The roof closes a chemical cabinet's drum bay and carries what stands on top. Positions are from the bay's middle and its outer front face.

- Walls: 12 mm PP. Front and back have inner faces at 12 and 988 mm and rise to 2,400 mm. The side walls end at 2,388 mm; their outer faces are 800 mm apart.
- Exhaust pipe, 160 mm outside: 200 left, 870 back.
- Pipe adapter, 1 inch male NPT: 220 right, 680 back. Leaks run back through it into the bay.
- Electrics box, 3 kg: four M4 screws reaching 6.5 mm into the roof, at 125 either side, 197 back, and 87 either side, 347 back. Its M32 x 1.5 cable gland is 110 right, 272 back.

The exhaust draws 250 Pa. Acid fumes fill the bay and must not reach the box or its screws. We build 40 a year.

This is a flat lid with precise holes, so it is routed from 12 mm PP sheet and welded to the PP walls. PP stands the fumes, and a welded edge needs no gasket.

The sheet is 800 x 976 mm. It lies on the side walls and fits between front and back, so its top is flush with theirs at 2,400 mm. The draught presses on it with 250 Pa x 0.776 m x 0.976 m = 189 N, far more than the 3 kg box.

The four M4 threads are blind. They are 8 mm deep and their drilled holes end at 9.4 mm, which leaves 2.6 mm of sheet between screw and fumes. The gland and the pipe adapter screw straight into threads through the sheet, so neither needs a nut inside the bay. The exhaust hole is 160.4 mm, which lets the 160 mm pipe pass through and be welded.

The model, in CadQuery:

```python
"""Drum bay roof."""

import cadquery as cq

COARSE = {4: 0.7, 5: 0.8, 6: 1, 8: 1.25, 10: 1.5, 12: 1.75, 14: 2}
SWITCH_TAP = (4, 8)
BAY_W = 800
BAY_D = 1000
SHEET = 12
IN_Y = BAY_D - SHEET
EXHAUST_AT = (-200, 870)
EXHAUST_D = 160
VALVE_Y = 680
SLEEVE_D = 33.4
BRIDGE_X = 220
CASE_Y = 272
RAIL_Y = (-75, 75)
RAIL_SCREW_X = 125
GLAND_AT = (110, 0)
GLAND_THREAD = 32
HOLDER_SCREW_X = 87
SIDES = (-1, 1)


def core_size(d, pitch):
    """The stock drill for a tapped hole."""
    return round(d - pitch, 1) if d - pitch < 13 else round(2 * (d - pitch)) / 2


def tap(spots, d, pitch, depth):
    """A blind thread, with two pitches of core hole under it."""
    return spots.cboreHole(core_size(d, pitch), d, depth, depth + 2 * pitch)


def screw_holes(spots, d, depth):
    return tap(spots, d, COARSE[d], depth)


CASE_SCREWS = [(s * x, y) for x, y in zip((RAIL_SCREW_X, HOLDER_SCREW_X), RAIL_Y) for s in SIDES]

roof = (
    cq.Workplane("XY")
    .box(BAY_W, IN_Y - SHEET, SHEET, centered=(True, False, False))
    .translate((0, SHEET, 0))
    .faces(">Z")
    .workplane(origin=(0, 0, SHEET))
    .tag("top")
    .pushPoints([EXHAUST_AT])
    .hole(EXHAUST_D + 0.4)
    .workplaneFromTagged("top")
    .pushPoints([(BRIDGE_X, VALVE_Y)])
    .hole(SLEEVE_D)
)
roof = screw_holes(
    roof.workplaneFromTagged("top").pushPoints([(x, CASE_Y + y) for x, y in CASE_SCREWS]), *SWITCH_TAP
)  # blind, so that no fumes reach the screws
result = (
    roof.workplaneFromTagged("top")
    .pushPoints([(GLAND_AT[0], CASE_Y + GLAND_AT[1])])
    .hole(GLAND_THREAD)
)
```
